One side of a prosthetic thumb's last joint is needed, 120 a year. Take the joint's axis and the thumb's middle plane as datum. A 2.94 mm pivot passes through, held by a washer of 5 mm, 0.3 mm thick, under a screw head 1.3 mm high, 11.3 mm from the middle and with 0.4 mm of end play. The next segment's round end, 9.6 mm in radius and 9 mm to the side, turns inside the cheek. The thumb's tip offers a flat 7 mm from the middle, with 2 mm thread-forming screws, head 3.5 mm, 16.6 and 22 mm up, at 0.8 and 1.8 mm in front. A 0.8 mm line runs 10.55 mm from the middle. As the thumb turns about a fixed drum of 7.5 mm radius, the line must turn the tip with it, one to one. It meets the joint's front, 125° from the tip's direction when open and 65° when closed, and goes on through the tip at 12.3 mm up and 0.5 mm behind. Forced open, the line pulls 67 N and the pivot about 88 N.

The cheek is half bearing and half pulley, so I make it in one piece of sintered PA12, lying on its side with the pivot's bore upright.

Equal drums give one to one, so the line's groove has a floor of 7.5 mm radius. It is 1 mm wide and lies 1.8 mm deep behind a flange, so a slack line stays in. The groove runs from 170° to 50° on the gripping side, which leaves 15° of wrap even when the joint is closed. A 1.3 mm hole then leads the line to a 1.8 mm cross hole, which takes it into the tip.

The pivot bears on 2.05 mm, and 88 N gives 88 / (2.05 × 2.94) = 15 MPa. Outside this a recess of 7.6 mm, 1.5 mm deep, takes the washer; the screw head stands out of it by up to 0.5 mm.

The inside is cleared to 10 mm radius round the next segment's end. Two 2 mm thread-forming screws hold the long tongue to the tip. Outside it thins from 12.8 mm at the joint toward the tip.

The part in FreeCAD (millimetres):

```python
"""Left tip cheek."""

import math
import FreeCAD as App
import Part
from FreeCAD import Vector

AXLE_D = 3
ROPE_D = 0.8
DRUM_IN = 9.25
PLATE_IN = 10.3
PIN_SEAT = 11.3
TIP_OUT = 12.8
THUMB_DRUM_R, THUMB_FLANGE_R, THUMB_GROOVE = 7.5, 9.3, (10.05, 11.05)  # the thumb's line runs 1.8 deep between a flange and its plate
TIP_GROOVE = (-170, -50)
LINE_WAY = 1.3
CROSSING = (0.5, 12.3)
THUMB_END_R = 9.6
TIP_SCREWS = ((-0.8, 16.6), (-1.8, 22))
TIP_SEAT = 9
TIP_CHEEK_IN = 7
PIVOT_RECESS = 7.6
CLEAR = {1.6: 1.8, 2: 2.2, 3: 3.4}  # clearance holes


def polar(radius, angle):
    """A place (Y, Z) beside a hinge, with the angle counted from Z toward Y."""
    return radius * math.sin(math.radians(angle)), radius * math.cos(math.radians(angle))


def block(x0, x1, y0, y1, z0, z1):
    return Part.makeBox(x1 - x0, y1 - y0, z1 - z0, Vector(x0, y0, z0))


def rod(d, start, end):
    way = Vector(*end) - Vector(*start)
    return Part.makeCylinder(d / 2, way.Length, Vector(*start), way)


def across(face, x0, x1):
    """Extrudes a face in the YZ plane from x0 to x1."""
    return face.translated(Vector(x0, 0, 0)).extrude(Vector(x1 - x0, 0, 0))


def through(corners, y0, y1):
    """Extrudes a polygon of (X, Z) from y0 to y1."""
    points = [Vector(x, y0, z) for x, z in corners]
    return Part.Face(Part.makePolygon(points + points[:1])).extrude(Vector(0, y1 - y0, 0))


def belt(*circles):
    """The outline of a belt round circles (y, z, r), listed counter-clockwise."""
    count = len(circles)
    normals = []
    for a, b in zip(circles, circles[1:] + circles[:1]):
        normals.append(math.atan2(b[1] - a[1], b[0] - a[0]) - math.acos((a[2] - b[2]) / math.dist(a[:2], b[:2])))
    on = lambda c, t: Vector(0, c[0] + c[2] * math.cos(t), c[1] + c[2] * math.sin(t))
    edges = []
    for k, circle in enumerate(circles):
        first, last = normals[k - 1], normals[k]
        middle = first + (last - first) % math.tau / 2
        edges.append(Part.Arc(on(circle, first), on(circle, middle), on(circle, last)).toShape())
        edges.append(Part.LineSegment(on(circle, last), on(circles[(k + 1) % count], last)).toShape())
    return Part.Face(Part.Wire(edges))


def sector(inner, outer, first, last):
    a, b, c = [Vector(0, *polar(inner, angle)) for angle in (first, (first + last) / 2, last)]
    d, e, f = [Vector(0, *polar(outer, angle)) for angle in (last, (first + last) / 2, first)]
    return Part.Face(Part.Wire([
        Part.Arc(a, b, c).toShape(),
        Part.LineSegment(c, d).toShape(),
        Part.Arc(d, e, f).toShape(),
        Part.LineSegment(f, a).toShape(),
    ]))


THUMB_ROPE_X, THUMB_ROPE_R = sum(THUMB_GROOVE) / 2, THUMB_DRUM_R + ROPE_D / 2 + 0.05


def tip_tongue():
    return belt((0, 0, THUMB_END_R + 0.1), (-1.2, 23, 4.1))


part = across(tip_tongue(), TIP_CHEEK_IN, TIP_OUT)
part = part.makeFillet(1.2, [e for e in part.Edges if e.CenterOfMass.x > TIP_OUT - 0.01])
part = part.cut(rod(2 * THUMB_END_R + 0.8, (PLATE_IN, 0, 0), (0, 0, 0)))
part = part.cut(block(0, PLATE_IN, -12, 12, 0, 7.5))
part = part.fuse(rod(2 * THUMB_FLANGE_R, (DRUM_IN, 0, 0), (PLATE_IN, 0, 0))).removeSplitter()
part = part.cut(across(sector(THUMB_DRUM_R, 2 * THUMB_END_R, *TIP_GROOVE), *THUMB_GROOVE))
part = part.cut(rod(LINE_WAY, (THUMB_ROPE_X, *polar(THUMB_ROPE_R + 0.2, TIP_GROOVE[1] - 4)), (THUMB_ROPE_X, *CROSSING)))
part = part.cut(rod(LINE_WAY + 0.5, (TIP_CHEEK_IN, *CROSSING), (TIP_OUT, *CROSSING)))
part = part.cut(through([(TIP_OUT, 8), (15, 8), (15, 30), (8.6, 30)], -15, 15))  # it thins toward the tip
part = part.cut(rod(AXLE_D + 0.1, (PIN_SEAT, 0, 0), (DRUM_IN, 0, 0)))
part = part.cut(rod(PIVOT_RECESS, (PIN_SEAT, 0, 0), (TIP_OUT, 0, 0)))
for y, z in TIP_SCREWS:
    part = part.cut(rod(CLEAR[2], (0, y, z), (TIP_OUT, y, z)))
    part = part.cut(rod(4, (TIP_SEAT, y, z), (TIP_OUT, y, z)))

result = part.removeSplitter()
Part.show(result)
```
